To find a robot joint's zero, a probe is screwed on a small cartridge whose sprung pin drops into a notch in the next link. At two joints the cartridge lies beside a round casting, parallel to the joint's axis, and needs a holder.

- Cartridge: M8 stud 10 mm long, then a body up to 12.1 mm across and 18 mm long.
- The cartridge's axis has to lie 12 mm above a milled flat on the casting.
- The pin reaches 43 mm from the cartridge's seat, past the stud's end, to the notched face.
- The flat can take M4 threads.
- The holder stays on the robot for life and must not shift when the probe is screwed on by hand.
- Dust and weld spatter; 3,000 a year.

The holder only has to keep a thread at the right height and direction, so it is a small L milled from C45 flat bar. A steel thread bears repeated hand tightening of the probe.

An upright eye, 16 mm wide, 10 mm thick and 19 mm high, has the M8 thread right through it, 12 mm above the foot's underside. The stud fills that thickness, and 4 mm of metal stands on each side of it.

The foot, 30 × 28 mm and 5 mm thick, reaches out under the cartridge's body and leaves about 1 mm below it. Two M4 screws hold it, 21 mm apart and 11 mm in front of the eye. At that spacing their cap heads stand beside the body with 1 mm to spare, so the screws can be tightened with the cartridge in place. Blackening protects the surface without adding thickness to the thread or the seat.

CAD program (build123d, mm):

```python
"""Gauge holder."""

import math
from typing import NamedTuple
from build123d import *

X, Y, Z = Vector(1, 0, 0), Vector(0, 1, 0), Vector(0, 0, 1)
CUT = Mode.SUBTRACT
PITCH = {3: 0.5, 4: 0.7, 5: 0.8, 6: 1, 8: 1.25, 10: 1.5, 16: 1.5, 32: 1.5}
CLEARANCE = {3: 3.4, 4: 4.5, 5: 5.5, 6: 6.6, 8: 9}
DRILL_POINT = 140


def facing(origin, normal, across=None):
    """A plane at origin whose z is normal."""
    return Plane(origin, across or (Z if abs(normal.X) > 0.99 else X), normal)


def polar(radius, angle):
    return radius * math.cos(math.radians(angle)), radius * math.sin(math.radians(angle))


CENTRE = [(0, 0)]


class Holes(NamedTuple):
    """Like holes that go in from the plane at. kind: through, flat (bottomed), tap, tap through or ream."""
    at: Plane
    points: list
    d: float
    depth: float
    kind: str = "through"

    @property
    def pilot(self):
        """Diameter and full depth of the tap drill."""
        return round(self.d - PITCH[self.d] + 0.01, 1), self.depth + 2 * PITCH[self.d]


class Bolts(NamedTuple):
    """Like screws of one link. Their heads, or their lock washers, bear on the plane at, and they clamp a thickness of grip."""
    name: str
    link: str
    at: Plane
    points: list
    d: int
    length: float
    grip: float
    standard: str = "ISO4762"
    washer: float = 0

    def clear(self, depth=None, skip=0):
        return Holes(self.at.offset(-skip), self.points, CLEARANCE[self.d], depth or self.grip - skip)

    def sunk(self, d, depth):
        return Holes(self.at.offset(depth), self.points, d, depth, "flat")

    def tapped(self, through=None):
        depth = through or math.ceil(self.length - self.grip + 1.5 * PITCH[self.d])
        return Holes(self.at.offset(-self.grip), self.points, self.d, depth, "tap through" if through else "tap")

    @property
    def places(self):
        return [FRAME[self.link] * self.at.location * Pos(*point) for point in self.points]

    @property
    def copies(self):
        return [f"{self.name}-{k + 1}" for k in range(len(self.points))]

    @property
    def washers(self):
        return [copy.replace("screw", "lock washer") for copy in self.copies if self.washer]


def box_outline(x0, y0, x1, y1, r=0):
    return [(x0, y0, r), (x1, y0, r), (x1, y1, r), (x0, y1, r)]


SHOULDER_X = 180
SHOULDER_Z = 400
LINK_LENGTH = 600
ELBOW_OFFSET = 120
FOREARM = 620
A2_POSE, A3_POSE, A5_POSE = 8, -2, 5  # from link upright, forearm square to it, hand straight
LINK = Pos(SHOULDER_X, 0, SHOULDER_Z) * Rot(0, A2_POSE, 0)
ARM = LINK * Pos(0, 0, LINK_LENGTH) * Rot(0, A3_POSE, 0) * Pos(0, 0, ELBOW_OFFSET)
WRIST = ARM * Pos(FOREARM, 0, 0)
HAND = WRIST * Rot(0, A5_POSE, 0)
FRAME = {"base": Location(), "column": Location(), "link": LINK, "arm": ARM, "fork": WRIST, "swivel": HAND, "flange": HAND, "A4 rotor": ARM, "A5 rotor": ARM, "A5 input": WRIST, "A6 input": HAND}
GAUGE_THREAD = 8
GAUGE_STUD = 10
GAUGE_D = 12
GAUGE_Y, GAUGE_RISE, GAUGE_FOOT = -44, 12, (30, 28, 5)  # on A2 and A3 the cartridge lies in a holder, whose foot is so wide, long and thick


def holder_seat(x, z, radius, angle):
    """The flat for a gauge holder, on a barrel whose axis runs along y through (x, z)."""
    u, w = polar(1, angle)
    return Plane((x + radius * u, GAUGE_Y, z + radius * w), Y, (u, 0, w))


def holder_bolts(name, link, seat):
    return Bolts(name, link, seat.offset(GAUGE_FOOT[2]), [(11, -10.5), (11, 10.5)], 4, 12, GAUGE_FOOT[2])


A2_HOLDER_R, A2_HOLDER_ANGLE = 110, 57
A2_HOLDER_SEAT = holder_seat(SHOULDER_X, SHOULDER_Z, A2_HOLDER_R, A2_HOLDER_ANGLE)
A2_HOLDER_BOLTS = holder_bolts("A2 gauge screw", "column", A2_HOLDER_SEAT)


def outline(points):
    """A polygon through (x, y) or (x, y, corner radius)."""
    face = Face(Wire.make_polygon([p[:2] for p in points]))
    for x, y, r in (p for p in points if len(p) > 2 and p[2]):
        face = face.fillet_2d(r, [face.vertices().sort_by_distance((x, y, 0))[0]])
    return face


def pad(face, at, start, end, mode=Mode.ADD):
    """Extrudes a sketch on the plane at, between two heights."""
    extrude(at.offset(start) * face, end - start, dir=at.z_dir, mode=mode)


def drill(*patterns):
    cutters = []
    for holes in patterns:
        r, profile = holes.d / 2, [(0, -holes.depth)]
        if holes.kind in ("tap", "ream"):
            d, depth = holes.pilot if holes.kind == "tap" else (holes.d - 0.2, holes.depth + 1)
            profile = [(d / 2, -holes.depth), (d / 2, -depth), (0, -depth - d / 2 / math.tan(math.radians(DRILL_POINT / 2)))]
        cutter = Solid.revolve(Plane.XZ * outline([(0, 0), (r, 0), (r, -holes.depth), *profile]), 360, Axis.Z)
        cutters += [holes.at.location * Pos(*point) * cutter for point in holes.points]
    add(cutters, mode=CUT)


def seen_from(seat, holes):
    """The same holes in the coordinates of the piece that stands on seat."""
    return holes._replace(at=Plane(seat.location.inverse() * holes.at.location))


HOLDER_FOOT, HOLDER_EYE = (box_outline(-GAUGE_STUD, -width / 2, length - GAUGE_STUD, width / 2, 2) for width, length in (GAUGE_FOOT[:2], (GAUGE_D + 4, GAUGE_STUD)))
HOLDER_HEIGHT, GAUGE_IN_HOLDER = GAUGE_RISE + GAUGE_D / 2 + 1, facing((0, 0, GAUGE_RISE), X)
HOLDER_HOLES = seen_from(A2_HOLDER_SEAT, A2_HOLDER_BOLTS.clear()), Holes(GAUGE_IN_HOLDER, CENTRE, GAUGE_THREAD, GAUGE_STUD, "tap through")

with BuildPart() as holder:
    pad(outline(HOLDER_FOOT), Plane.XY, 0, GAUGE_FOOT[2])
    pad(outline(HOLDER_EYE), Plane.XY, 0, HOLDER_HEIGHT)
    drill(*HOLDER_HOLES)

result = holder.part
```
